- Keeps a timing belt from running off the open end of its pulley, and holds that pulley on its shaft.
- Pulley: 37 mm over the teeth, 10 mm bore, flat outer face (the datum). The belt's back lies on a 40.4 mm circle.
- Shaft: its end is 0.5 mm below the datum, with an M4 thread for a button-head screw.
- A cover leaves at least 4 mm above the datum at the disc's edge.
- Turns with the pulley at up to 4,400 rpm; the belt's edge rubs on it.
- Taken off whenever the belt is changed.
- Dry, closed room.
- 1,600 a year.

The job needs a flat, round plate and nothing more: 42 mm in diameter, so that its edge stands 0.8 mm above the belt's back, and 2 mm thick, which leaves at least 2 mm to the cover. One 4.5 mm hole takes the M4 screw.

It is laser cut from stainless 304 sheet. The belt's edge rubs on the face, where paint or plating would wear off, and bare stainless needs neither. Tumbling takes the burr from the rim, which would otherwise cut into the belt.

The screw presses the disc on the pulley's face, since the shaft ends 0.5 mm lower. If the disc dishes under the screw's head, the shaft's end stops it.

The part in CadQuery (millimetres):

```python
"""Guide disc."""

import cadquery as cq

CLEARANCE = {3: 3.4, 4: 4.5, 5: 5.5, 6: 6.6, 8: 9, 10: 11, 12: 13.5}

PULLEY = dict(flange=42, disc=2)
DISC_SCREW = (4, 10)
DISC_BORE = CLEARANCE[DISC_SCREW[0]]

disc = (
    cq.Workplane("XY")
    .circle(PULLEY["flange"] / 2)
    .circle(DISC_BORE / 2)
    .extrude(PULLEY["disc"])
)

result = disc
```
